- Waist belt of a walking aid. It carries a control box at the back and a battery at the left front.
- Datum: middle of the back; distances along the belt, heights from a level line through the box.
- Box: six 5.5 mm bosses pass through, at heights 27 (0 and ±56) and -48 (0 and ±46). A plate 132 x 132, centred 13 up, clamps the belt to the box from inside. An 11 mm cable plug enters the box at 33 left, 32 down.
- Battery holster: two 2.2 mm screws at 286 and 310 left, 62.5 up.
- Closing straps: 25 mm webbing, sewn on from 231 along on each side, 43 up.
- Also sewn on: a handle at the back, and at each side a strap to the hip drive.
- Waists of 70 to 95 cm. Thighs must rise freely.
- Load: up to 35 N m tilts the box against the back.
- Sweat and rain.
- 1,000 a year.

The belt has two jobs that ask for different heights. At the back it must reach past the clamping plate, so it runs from 55 below the line to 84 above. Toward the sides the lower edge climbs to 19 above the line, which leaves the thighs free, and the front bands are about 45 mm high. That still carries 25 mm webbing.

I cut it in one piece from 3 mm fabric, so no seam lies between the box and the closing straps. Die cutting gives outline, window and holes in the same stroke.

Six 6 mm holes fit over the bosses. The cloth is held between box and plate, so the tilting load goes through the plate and not through the edges of the holes. A window of 104 x 58 mm behind the box passes the cable's plug.

Each half is 428 mm long. On small waists the ends lap, and on large ones the webbing bridges the gap.

The model, in CadQuery:

```python
"""Belt."""

import math
import cadquery as cq

ARM_LEVEL = 413.5  # height of the level line through the box, on the same scale as BATTERY_LEVEL
HIP_TOE = 5
BELT_SCREWS = [(way * x, y) for x, y in ((56, 27), (46, -48)) for way in (1, 0, -1)]
RIM_TURN = 2
BELT_T = 3
BELT_PATH = [78, (68, 90 - HIP_TOE - RIM_TURN), 62, (40, 49), 60, (40, 41 + HIP_TOE + RIM_TURN), 68]
BELT_TOP = 84
BELT_ROWS = [(0, -55, BELT_TOP), (60, -55, BELT_TOP), (70, -54, BELT_TOP), (80, -50, BELT_TOP), (90, -43, BELT_TOP), (99, -33, BELT_TOP), (112, -14, BELT_TOP), (122, 3, 83),
             (130, 9, 82), (142, 11, 81), (165, 19, 78), (240, 19, 69), (362, 19.5, 64), (424, 19.5, 64), (428, 23, 61)]
BELT_WINDOW = (104, 58, 10, 0, -11)  # behind the box
BATTERY_ALONG, BATTERY_LEVEL = 298, 415  # its place round the belt; its height
CLIP_SCREWS = [(12, 61), (-12, 61)]


def legs(path, thick):
    """A ribbon's path as (length along its middle, angle turned)."""
    return [(math.radians(abs(p[1])) * (p[0] - thick / 2), p[1]) if isinstance(p, tuple) else (p, 0) for p in path]


def station(path, thick, along):
    """The place on a ribbon's underside at a distance along it: X runs on, Z points through it."""
    place = cq.Location((0, 0, thick / 2))
    for long, angle in legs(path, thick):
        part = min(max(along / long, 0), 1)
        if angle:
            radius = long / math.radians(angle)
            turn = cq.Location((0, 0, 0), (0, 1, 0), -angle * part)
            place = place * cq.Location((0, 0, radius)) * turn * cq.Location((0, 0, -radius))
        else:
            place = place * cq.Location((long * part, 0, 0))
        along -= long
    return place * cq.Location((0, 0, -thick / 2))


def strip(path, thick, wide):
    """A band of even width, laid along a path from the origin."""

    def point(s, z):
        x, _, height = (station(path, thick, s) * cq.Location((0, 0, z))).toTuple()[0]
        return x, height

    spans, end = [], 0
    for long, angle in legs(path, thick):
        spans.append((end, end + long, angle))
        end += long

    profile = cq.Workplane("XZ").moveTo(*point(0, 0))
    for a, b, angle in spans:
        if angle:
            profile = profile.threePointArc(point((a + b) / 2, 0), point(b, 0))
        else:
            profile = profile.lineTo(*point(b, 0))
    profile = profile.lineTo(*point(end, thick))
    for a, b, angle in reversed(spans):
        if angle:
            profile = profile.threePointArc(point((a + b) / 2, thick), point(a, thick))
        else:
            profile = profile.lineTo(*point(a, thick))
    return profile.close().extrude(wide / 2, both=True)


def ribbon(path, thick, rows):
    """Cloth laid along a path from the origin, cut to the rows' edges."""
    start, fine, sections = 0, {row[0] for row in rows}, []
    for long, angle in legs(path, thick):
        if angle:
            count = math.ceil(abs(angle) / 10)
            steps = [start + long * k / count for k in range(count + 1)]
            fine |= {s for s in steps if min(abs(s - f) for f in fine) > 1}
        start += long
    for s in sorted(f for f in fine if f <= rows[-1][0]):
        a, b = next(pair for pair in zip(rows, rows[1:]) if pair[1][0] >= s)
        low, high = (a[k] + (b[k] - a[k]) * (s - a[0]) / (b[0] - a[0]) for k in (1, 2))
        place = station(path, thick, s)
        corners = [(-1, low), (thick + 1, low), (thick + 1, high), (-1, high)]
        points = [cq.Vector(*(place * cq.Location((0, y, z))).toTuple()[0]) for z, y in corners]
        sections.append(cq.Wire.makePolygon(points, close=True))
    return strip(path, thick, 400).intersect(cq.Workplane(obj=cq.Solid.makeLoft(sections, True)))


BELT_HOLES = [(-x, y) for x, y in BELT_SCREWS]
BELT_PUNCHES = [*((*at, 6) for at in BELT_HOLES), *((BATTERY_ALONG + x, BATTERY_LEVEL - ARM_LEVEL + z, 2.3) for x, z in CLIP_SCREWS)]

half = ribbon(BELT_PATH, BELT_T, BELT_ROWS)
belt = half.union(half.mirror("YZ"))

for along, up, d in BELT_PUNCHES:
    place = station(BELT_PATH, BELT_T, max(along, 0)) * cq.Location((min(along, 0), up, 0))
    punch = cq.Workplane("XY").cylinder(3 * BELT_T, d / 2).val().moved(place)
    belt = belt.cut(cq.Workplane(obj=punch))

long, wide, radius, x, y = BELT_WINDOW
window = cq.Workplane("XY").box(long, wide, 3 * BELT_T).edges("|Z").fillet(radius).translate((x, y, 0))
belt = belt.cut(window)

result = belt
```
